Thirty a year of the joint partway up a robot's camera mast.

The mast is a square 6061 tube, 40 mm outside and 36 mm inside, in two lengths. Datum: the axis, at the lower length's top end. The upper length starts 72 mm higher. The camera head weighs about 2 kg, 200 mm above the joint's middle; allow for 3 g bumps.

The joint also has to hold:
- a round post tube, 19 mm outside, that comes up from the deck 49 mm in front of the axis;
- a microphone on top of that post, with an M16 × 1 barrel 10 mm long; its lead comes up inside the post;
- a cable socket at the back, 24 mm up, with an M16 × 1 barrel 7 mm long.

Cables run up inside the mast, to the socket and on to the head. Rain must not get in.

Two tubes, a post and two threaded units meet here, so I mill one block of 6061-T6, which welds to the tubes.

A 35.7 mm square plug, 12 mm long, enters each mast tube with 0.15 mm of play a side and lines it up for welding. The body between them is 43 mm square, 1.5 mm proud of the tubes all round, which gives the weld a ledge. A 30 mm bore lets the cables through and leaves 6.5 mm of wall for the socket's thread.

A bump bends the joint with 2 × 9.81 × 3 × 0.2 = 12 N·m, little for these walls.

In front, a neck leads to a 37 mm round sleeve. The post enters it 30 mm from below, the microphone screws in from above, and a 15 mm hole joins the two for the lead.

The part in OpenSCAD (millimetres):

```openscad
// Mast junction. Joins the mast's tubes, carries the head cable's socket and holds the short post.
//
// Z counts from the ground: the lower tube's top end lies at z = 617. The front is at -X.

$fn = 96;
eps = 0.01;

socket_thread = 16;
fine_pitch = 1.0;
sheet = 2;
link_play = 0.15;

mast_tube = 40;
bottom = 617;
top = 689;
mast_bore = 20;
mast_socket_z = 641;

post_x = -49;
post_d = 19;
post_sleeve = 37;
post_waist = [-31.5, 23, 10.2];
post_socket = 30;

mast_plug = mast_tube - 2 * sheet - 2 * link_play;
junction_half = mast_tube / 2 + 1.5;

// Direction of the tangent from circle a to circle b
function way(a, b) =
    atan2(b[1] - a[1], b[0] - a[0])
    + asin((a[2] - b[2]) / norm([b[0] - a[0], b[1] - a[1]]));

// Points of an arc on circle c, between the tangents that arrive and leave
function arc(c, arrive, leave) =
    let (
        turn = c[2] > 0 ? (leave - arrive + 720) % 360 : -((arrive - leave + 720) % 360),
        steps = ceil(abs(turn) / 360 * $fn)
    )
    [for (i = [0 : steps])
        let (a = arrive + turn * i / steps)
        [c[0] + c[2] * sin(a), c[1] - c[2] * cos(a)]];

// Lines and arcs that run counterclockwise round circles [x, y, r]; a negative r is passed on its other side.
module round_circles(circles) {
    n = len(circles);
    polygon([
        for (i = [0 : n - 1])
            let (
                before = circles[(i + n - 1) % n],
                here = circles[i],
                after = circles[(i + 1) % n]
            )
            for (p = arc(here, way(before, here), way(here, after))) p
    ]);
}

module centred(width, height, radius) {
    offset(r = radius)
        square([width - 2 * radius, height - 2 * radius], center = true);
}

// A hole that goes down from the origin; threads are drawn at their major diameter.
module hole(d, depth) {
    translate([0, 0, -depth])
        cylinder(d = d, h = depth + eps);
}

module junction() {
    h = junction_half - 3;
    x = post_waist[0];
    y = post_waist[1];
    r = post_waist[2];

    difference() {
        union() {
            translate([0, 0, bottom])
                linear_extrude(top - bottom)
                    round_circles([
                        [h, -h, 3],
                        [h, h, 3],
                        [-h, h, 3],
                        [x, y, -r],
                        [post_x, 0, post_sleeve / 2],
                        [x, -y, -r],
                        [-h, -h, 3]
                    ]);
            translate([0, 0, bottom - 12])
                linear_extrude(top - bottom + 24)
                    centred(mast_plug, mast_plug, 2);
        }

        // Cable bore
        translate([0, 0, top + 12])
            hole(mast_bore + 10, top - bottom + 24 + eps);

        // Head cable's socket
        translate([junction_half, 0, mast_socket_z])
            rotate([0, 90, 0])
                hole(socket_thread, 11);

        // Short post and the thread above it
        translate([post_x, 0, bottom])
            rotate([180, 0, 0])
                hole(post_d + 0.1, post_socket);
        translate([post_x, 0, top]) {
            hole(socket_thread - fine_pitch, top - bottom - post_socket + eps);
            hole(socket_thread, 12);
        }
    }
}

junction();
```
